- 30,000 a year, six per air cylinder. Each clamps an end cap to the barrel and also gives the customer an M6 mounting thread at that corner.
- Datum: the face under the head, depths measured along the shank.
- Cap: seat 15.8 mm across and 7 mm deep, which must swallow the head; then a 10.5 mm hole, 7 mm long.
- Barrel: M10x1 thread from 7 to 22 mm depth.
- At two corners a sliding rod comes up to 21 mm depth, or 20 mm when the piston hits its stop hard and presses the buffer in by 1 mm. The air ahead of it must escape through the screw.
- An M4 bolt must pass right through.
- The fitter's key is a 10 mm hexagon, used from the head side.
- Load: 5 kN preload, plus up to 1.5 kN when the piston hits its stop.

At 30,000 a year the head and its socket are cold-headed in 23MnB4. The M10x1 thread is rolled, the hole drilled and tapped, and the screw tempered to class 8.8 and zinc plated.

The head is 15 mm across and 6.8 mm high, 0.2 mm less than its seat. The twelve-point socket takes the 10 mm key every 30 degrees and is wide enough for an M6 screw to enter. It is 4 mm deep, which leaves 2.8 mm of head below it.

The shank is 19 mm long: 12 mm engages the barrel, and 2 mm stays free before the sliding rod, of which a hard stop leaves 1 mm. M6 runs 14 mm from the socket's floor, and a 5 mm hole continues to the tip. It passes the M4 bolt and vents the channel until a mounting screw fills it.

The weakest ring lies between the two threads: 0.785 x (8.77² - 6²) = 32 mm². At 6.5 kN it sees 203 MPa, well below what class 8.8 bears.

The model, in FreeCAD:

```python
"""Collar screw. z = 0 is the face under the head; the shank points to -Z."""

import math
import FreeCAD as App
import Part
from FreeCAD import Vector

EDGE_BREAK = 0.3
LEAD_IN = 0.5
M6 = (6, 1, 5)
M10_FINE = (10, 1, 9)
COLLAR_D = 15
COLLAR_HEIGHT = 6.8
COLLAR_SOCKET = 10  # twelve-point, for a 10 mm hexagon key
COLLAR_SOCKET_DEPTH = 4
COLLAR_MOUTH_D, COLLAR_MOUTH_DEPTH = 12.4, 0.7  # countersunk
COLLAR_ROUND = 0.8  # on the head's rim
COLLAR_SHANK = 19
COLLAR_THREAD = 16
COLLAR_NECK = M10_FINE[0] - 0.65 * M10_FINE[1]  # the blank that the thread is rolled from
COLLAR_FILLET = 0.4
MOUNT_THREAD = 14


def turned(points):
    """A solid of revolution about Z from its half section, given as (radius, z)."""
    outline = Part.makePolygon([Vector(r, 0, z) for r, z in points + points[:1]])
    return Part.Face(outline).revolve(Vector(0, 0, 0), Vector(0, 0, 1), 360)


def socket_outline():
    """Two hexagons, 30 degrees apart."""
    radii = [COLLAR_SOCKET / 2 / math.cos(math.radians(angle)) for angle in (30, 15)]
    return [(radii[k % 2] * math.cos(k * math.pi / 12), radii[k % 2] * math.sin(k * math.pi / 12)) for k in range(24)]


head, neck, major = COLLAR_D / 2, COLLAR_NECK / 2, M10_FINE[0] / 2
thread_start = COLLAR_THREAD - COLLAR_SHANK
socket_floor = COLLAR_HEIGHT - COLLAR_SOCKET_DEPTH

screw = turned([(0, COLLAR_HEIGHT), (head, COLLAR_HEIGHT), (head, EDGE_BREAK), (head - EDGE_BREAK, 0),
                (neck + COLLAR_FILLET, 0), (neck, -COLLAR_FILLET), (neck, thread_start), (major, thread_start),
                (major, LEAD_IN - COLLAR_SHANK), (major - LEAD_IN, -COLLAR_SHANK), (0, -COLLAR_SHANK)])
rim = [e for e in screw.Edges if abs(e.CenterOfMass.z - COLLAR_HEIGHT) < 1e-4]
screw = screw.makeFillet(COLLAR_ROUND, rim)

mouth = Part.makeCone(COLLAR_SOCKET / 2, COLLAR_MOUTH_D / 2, COLLAR_MOUTH_DEPTH,
                      Vector(0, 0, COLLAR_HEIGHT - COLLAR_MOUTH_DEPTH))
screw = screw.cut(mouth)

corners = [Vector(x, y, socket_floor) for x, y in socket_outline()]
socket = Part.Face(Part.makePolygon(corners + corners[:1])).extrude(Vector(0, 0, COLLAR_SOCKET_DEPTH))
screw = screw.cut(socket)

thread_end = socket_floor - MOUNT_THREAD
bore = turned([(0, socket_floor), (M6[0] / 2 + EDGE_BREAK, socket_floor), (M6[0] / 2, socket_floor - EDGE_BREAK),
               (M6[0] / 2, thread_end), (M6[2] / 2, thread_end),
               (M6[2] / 2, -COLLAR_SHANK), (0, -COLLAR_SHANK)])  # open right through: it vents the guide rod's channel
screw = screw.cut(bore)

result = screw
Part.show(result)
```
